Each wheel of a small wooden robot needs a hub to join it to the axle: two a robot, 40,000 a year.

The wheel is a 2.5 mm plywood disc with a 6.3 mm centre hole and two 1.8 mm pilot holes, 11 mm apart across the centre. Flanged tapping screws, 2.3 x 4 mm with a 5 mm flange, go in from the inside. Their threads should fill the wood, but no tip may show beyond it.

The axle is 2 mm steel with a 0.3 mm chamfer. The wheel's inner face belongs 3.5 mm inboard of the axle's end. The hub must find that position by itself as it is pushed on, and hold without a fastener on the axle.

It carries up to 15 N across the axle and, if the other wheel is lifted, the full drive torque: 22 mN m at worst. It must keep the disc square. Nothing sharp may show outside.

The screw length fixes the flange: 4 mm less 2.5 mm of wood leaves 1.5 mm. The flange is 24 mm across, wide enough to hold a thin disc square. It has 46 gear teeth, which mesh with nothing. Of its four 2.5 mm holes, two take the screws.

A 6 mm boss centres the wheel with 0.3 mm of play. It is 5.5 mm long with the flange included, and its outer edge is rounded by 0.5 mm.

Near its end the bore closes from 1.92 to 1.4 mm, and the axle's chamfer stops on that cone. This puts the wheel's inner face 5 - 1.5 = 3.5 mm from the axle's end, and covers the steel edge.

Acetal is stiff and springy enough for a press fit. The bore guides at 2 mm and grips at 1.92 over 2.5 mm. I estimate 160 N to push it on and at least 26 mN m of grip, both to be tested.

CAD program (CadQuery, mm):

```python
"""Hub gear. Meshes with nothing: its boss centres the wheel, and two of its four holes take the screws.

z = 0 is the flange's inner face, and z runs outward: the wheel's inner face lies at 1.5, the axle's end at 5.
"""

import math
import cadquery as cq

AXLE_D = 2
PRESS_BORE = 1.92  # tight on the axle over the scatter of both
PRESS_L = 2.5  # only so much of a bore grips, so that it can be pushed on by hand
LEAD_IN = 0.3
MODULE = 0.5
PRESSURE_ANGLE = 20
BACKLASH = 0.1
ROOT_R = 0.15
HUB_TEETH = 46
GEAR_FACE = 1.5
HUB_L = 5.5  # over the boss
HUB_STOP = 0.5  # the boss closes round the axle's chamfer, and stops on it
HUB_BOSS_D = 6
HUB_BOSS_R = 0.5
HUB_HOLES = 4
HUB_PCD = 11
SCREW_HOLE = 2.5


def polar(radius, angle):
    return radius * math.cos(angle), radius * math.sin(angle)


def gear_blank(teeth, face, shift=0, addendum=1, dedendum=1.25):
    """Involute spur teeth, the first on +x, with filleted roots."""
    pitch = MODULE * teeth / 2
    base, root, tip = pitch * math.cos(math.radians(PRESSURE_ANGLE)), pitch + (shift - dedendum) * MODULE, pitch + (shift + addendum) * MODULE
    thickness = MODULE * (math.pi / 2 + 2 * shift * math.tan(math.radians(PRESSURE_ANGLE))) - BACKLASH / 2

    def involute(radius):
        angle = math.acos(min(base / radius, 1))
        return math.tan(angle) - angle

    def flank(radius, side=1):
        x, y = polar(radius, thickness / (2 * pitch) + involute(pitch) - involute(radius))
        return x, side * y

    start = max(base, root - ROOT_R)
    middle = (start + tip) / 2
    tooth = (
        cq.Workplane("XY")
        .moveTo(*flank(start))
        .threePointArc(flank(middle), flank(tip))
        .lineTo(*flank(tip, -1))
        .threePointArc(flank(middle, -1), flank(start, -1))
        .close()
        .extrude(face)
        .val()
    )
    all_teeth = cq.Workplane("XY").polarArray(0, 0, 360, teeth).eachpoint(lambda loc: tooth.moved(loc))
    return (
        cq.Workplane("XY")
        .circle(root)
        .extrude(face)
        .union(all_teeth)
        .edges("|Z")
        .filter(lambda e: abs(math.hypot(e.Center().x, e.Center().y) - root) < 1e-4)
        .fillet(ROOT_R)
    )


def press_bore(length, stop=0):
    """The bore that first guides and then grips a 2 mm shaft, which enters at z = 0; just before a stop it narrows round the shaft's chamfer."""
    guide, r, tip = AXLE_D / 2, PRESS_BORE / 2, AXLE_D / 2 - LEAD_IN
    end = [(r, length - stop - (r - tip)), (tip, length - stop), (tip, length)] if stop else [(r, length)]
    grip_from = end[0][1] - PRESS_L
    return (
        cq.Workplane("XZ")
        .polyline([(0, 0), (guide + LEAD_IN, 0), (guide, LEAD_IN), (guide, grip_from - LEAD_IN), (r, grip_from), *end, (0, length)])
        .close()
        .revolve(360, (0, 0), (0, 1))
    )


boss = cq.Workplane("XY").circle(HUB_BOSS_D / 2).extrude(HUB_L).faces(">Z").edges().fillet(HUB_BOSS_R)
screw_holes = cq.Workplane("XY").polarArray(HUB_PCD / 2, 0, 360, HUB_HOLES).circle(SCREW_HOLE / 2).extrude(GEAR_FACE)

result = (
    gear_blank(HUB_TEETH, GEAR_FACE)
    .union(boss)
    .cut(press_bore(HUB_L, HUB_STOP))
    .cut(screw_holes)
)
```
